One is needed this year: the left side plate of a yoke that holds a femoral specimen. Datum: the flexion axis (z = 0), the plate's inner face and the yoke's middle plane (y = 0, front negative).

A cross bar 41.6 mm deep, from z = 62 to 125, meets it and reaches 3 mm past the inner face. The bar has M8 threads at z = 76 and 112 and half of a 6 x 16 dowel at z = 94, y = -12.

A bronze block, 68 x 21.94 x 12 with round ends, lies flush with the inner face at y = -4. Its top stops at z = 52, and it must slide 5 mm down and be clamped anywhere by its M8 thread, which is at z = 41 when up. A bumper fixed by an M5 screw, reaching in 7 mm, sits outside at y = -4, z = -5.

The yoke swings between plates 44 mm apart. A cup rises to z = -25 below. The block brings 685 N, upward or fore-aft, and at 120 degrees of flexion it pulls downward with 500 N.

Fore-aft, 685 N at the axis bends the plate with 42 N m at the bar's lower edge. A section 20 x 41.6 in 6061 sees 7 MPa there, and 41.6 clears the outer plates. It is milled from bar and ends at z = -23, above the cup.

A rebate 3 deep takes the end of the cross bar. Its shoulder, with the dowel, keeps the plate from turning on its two M8 screws, whose heads are sunk 8.5.

The block runs in a way 22 wide and 12 deep, open below so that it slides out with its specimen. The way's round upper end takes the upward load only when the block is right up. Anywhere lower the clamp must hold it, and it holds the downward pull in every place: drawn to 15 N m, the M8 presses the dry block on the floor with about 9.4 kN, which at a friction of 0.15 holds 1.4 kN, twice the 685 N. Behind it 8 mm of floor remains, enough for the bumper's M5 thread. A slot 9 wide lets the clamp screw travel, and its lower end stops the block after 5 mm.

The part in build123d (millimetres):

```python
"""Left cheek."""

from build123d import *

CLEAR = {3: 3.4, 4: 4.5, 5: 5.5, 6: 6.6, 8: 9, 10: 10.5}
CBORE = {3: 6.5, 4: 8, 5: 9.5, 6: 11, 8: 15}
DOWEL_D = 6
DOWEL_DEEP = 9
LEAD = 0.5  # lead-in chamfer of every fit
REAM_STOCK, REAM_RUNOUT = 0.2, 1  # the drill is smaller than the reamer and goes deeper
FRAME_D = 60
PLATE_T = 8
PLATE_GAP = FRAME_D - 2 * PLATE_T
THRUST_T = 1
FEMUR_TRAVEL = 5
YOKE_LOW, YOKE_TOP, YOKE_PLAY = 62, 125, 0.4
YOKE_T = PLATE_GAP - 2 * THRUST_T - YOKE_PLAY  # between two acetal discs
CHEEK_T = 20
CHEEK_LOW = 23
REBATE = 3
CHEEK_SCREWS = (76, 112)
CHEEK_CBORE = 8.5
CHEEK_DOWEL, CHEEK_DOWEL_Y = sum(CHEEK_SCREWS) / 2, 12  # behind on the right, in front on the left
WAY_W, WAY_DEEP, WAY_TOP = 22, 12, 52  # way of a slide block in each cheek, open at the lower end
CLAMP_Z = 41
CLAMP_D = 8
CLAMP_SLOT = FEMUR_TRAVEL - (CLEAR[CLAMP_D] - CLAMP_D) / 2  # between the centres of its slot in the cheek
MAIN_D, ROD_D = 16, 12  # hardened shafting, h6; the main rod lies nearest the flexion axis and takes most of the load
ROD_Y, ROD_Z = -4, {MAIN_D: -5, ROD_D: 23}
CAP_Z = ROD_Z[MAIN_D]
UP = (Align.CENTER, Align.CENTER, Align.MIN)
DOWN = (Align.CENTER, Align.CENTER, Align.MAX)
X = Vector(1, 0, 0)


def facing(point, way):
    """A place whose z axis points along way."""
    return Location(Plane(origin=point, z_dir=way))


def bore(points, way, d, depth, lead=0):
    """Holes into a face that looks along way."""
    with Locations(*[facing(p, way) for p in points]):
        Cylinder(d / 2, depth, align=DOWN, mode=Mode.SUBTRACT)
        if lead:
            Cone(d / 2, d / 2 + lead, lead, align=DOWN, mode=Mode.SUBTRACT)


def dowel_hole(points, way, depth, d=DOWEL_D):
    bore(points, way, d, depth, LEAD)
    bore(points, way, DOWEL_D - REAM_STOCK, depth + REAM_RUNOUT)


def counterbore(points, way, d, depth, sunk):
    bore(points, way, CLEAR[d], depth)
    bore(points, way, CBORE[d], sunk)


def cheek_way():
    """Outline of the way; it runs out past the cheek's lower end."""
    length = WAY_TOP + CHEEK_LOW + WAY_W
    with BuildSketch(Plane.YZ) as way:
        with Locations((ROD_Y, WAY_TOP - length / 2)):
            SlotOverall(length, WAY_W, rotation=90)
    return way.sketch


def clamp_slot():
    """The clamp screw's way through the cheek; its lower end stops the block."""
    with BuildSketch(Plane.YZ) as slot:
        with Locations((ROD_Y, CLAMP_Z - CLAMP_SLOT / 2)):
            SlotCenterToCenter(CLAMP_SLOT, CLEAR[CLAMP_D], rotation=90)
    return slot.sketch


side = -1

with BuildPart() as cheek:
    with Locations((side * CHEEK_T / 2, 0, -CHEEK_LOW)):
        Box(CHEEK_T, YOKE_T, CHEEK_LOW + YOKE_TOP, align=UP)
    with Locations((0, 0, YOKE_LOW)):
        Box(2 * REBATE, YOKE_T, YOKE_TOP, align=UP, mode=Mode.SUBTRACT)
    extrude(cheek_way(), side * WAY_DEEP, mode=Mode.SUBTRACT)
    counterbore([(side * CHEEK_T, 0, z) for z in CHEEK_SCREWS], side * X, 8, CHEEK_T, CHEEK_CBORE)
    dowel_hole([(side * REBATE, side * CHEEK_DOWEL_Y, CHEEK_DOWEL)], -side * X, DOWEL_DEEP)
    bore([(0, ROD_Y, CAP_Z)], -side * X, 5, CHEEK_T)
    extrude(clamp_slot(), side * CHEEK_T, mode=Mode.SUBTRACT)

result = cheek.part
```
